- Last gear of the wheel drive in a toy robot's boot; it turns the axle. Each robot has two boots with one each, so 100,000 a year.
- Driven at 3 to 1 by a 12-tooth acetal pinion of module 0.5, 20 degrees, profile shift +0.25, on a centre distance of 12 mm.
- Datum: the face of a 4.4 mm collar on the axle. The pinion's teeth run from -0.6 to 2.8 mm.
- The axle's knurled seat is 3.6 mm across and runs from the collar to 4.1 mm. A fixed boss stands at 4.95 mm.
- It goes on from the free end, over a knurled 3 mm length meant for a wheel.
- Torque 0.045 N m running, 0.18 N m when a wheel is held. It must not slip on the axle.
- Greased, closed case.

Three to one from 12 teeth means 36, and the pair's 12 mm centres then fit module 0.5 exactly. The pinion is shifted by +0.25 to strengthen its few teeth, so this gear takes -0.25 and the distance stays true.

The face is 2.4 mm wide, inside the pinion's 3.4 mm, so small end errors do not shorten the contact. A held wheel loads a tooth with 0.18 / 0.009 = 20 N. With a form factor of 0.35 that is 20 / (2.4 × 0.5 × 0.35) = 48 MPa, which acetal bears for a short stall.

Teeth alone would give a short grip on the axle. A 6.4 mm hub lengthens the bore to 4.8 mm, just clear of the boss. Less the 0.3 mm lead-in and the 0.7 mm past the seat's end, 3.8 mm of it grips, against 2.1 mm with the teeth alone. The bore is 3.54 mm: it passes the wheel's knurl freely and presses on the 3.6 mm seat up to the collar. A chamfer leads it on. I mould it in acetal for low friction, with all teeth in one half of the mould.

The model, in build123d:

```python
"""Axle gear."""

import math
from build123d import *

LEAD_IN = 0.3


def tan(degrees):
    return math.tan(math.radians(degrees))


def polar(r, degrees, centre=(0, 0)):
    return centre[0] + r * math.cos(math.radians(degrees)), centre[1] + r * math.sin(math.radians(degrees))


def turned(profile, at=(0, 0)):
    """A profile of (radius, w) turned about the pull."""
    points = [(0, 0, profile[0][1]), *((r, 0, w) for r, w in profile if r), (0, 0, profile[-1][1])]
    return Pos(*at) * Solid.revolve(Face(Wire.make_polygon(points)), 360, Axis.Z)


def post(at, d, w0, w1, draft=0.0):
    """A round boss or hole, d across at w0, that widens upward by its draft."""
    return turned([(d / 2, w0), (d / 2 + (w1 - w0) * tan(draft), w1)], at)


def press_bore(d, w0, w1):
    """A bore with its lead-in at w0."""
    return turned([(d / 2 + LEAD_IN + 0.1, w0 - 0.1), (d / 2, w0 + LEAD_IN), (d / 2, w1)])


def spur(teeth, module, w0, w1, shift=0.0, backlash=0.1):
    """An involute gear of 20 degrees, with a tooth on +x."""
    pitch, involute = teeth * module / 2, lambda a: math.tan(a) - a
    base, root, tip = pitch * math.cos(math.radians(20)), pitch + (shift - 1.25) * module, pitch + (shift + 1) * module
    half = (module * (math.pi / 2 + 2 * shift * tan(20)) - backlash / 2) / (2 * pitch) + involute(math.radians(20))
    foot = max(base, root)
    flank = [(r, math.degrees(half - involute(math.acos(base / r)))) for r in (foot, (foot + tip) / 2, tip)]
    edges = []
    for k in range(teeth):
        at = lambda r, a: (*polar(r, a + 360 * k / teeth), w0)
        edges += [Edge.make_three_point_arc(*(at(r, way * a) for r, a in flank)) for way in (-1, 1)]
        edges += [Edge.make_line(at(tip, -flank[2][1]), at(tip, flank[2][1])), Edge.make_line(at(root, flank[0][1]), at(root, 360 / teeth - flank[0][1]))]
        if foot > root:
            edges += [Edge.make_line(at(root, way * flank[0][1]), at(foot, way * flank[0][1])) for way in (-1, 1)]
    return Solid.extrude(Face(Wire(edges)), (0, 0, w1 - w0))


GEAR_SEAT_D = 3.6
MODULE = 0.5
WHEEL_TEETH = 36
SHIFT = 0.25
GEAR_WIDE = 2.4
GEAR_LONG = 5.8

with BuildPart() as gear:
    add(spur(WHEEL_TEETH, MODULE, 0, GEAR_WIDE, -SHIFT))
    add(post((0, 0), 6.4, GEAR_WIDE, GEAR_LONG - 1))
    add(press_bore(GEAR_SEAT_D - 0.06, 0, 7), mode=Mode.SUBTRACT)  # pressed on the knurl

result = gear.part
```
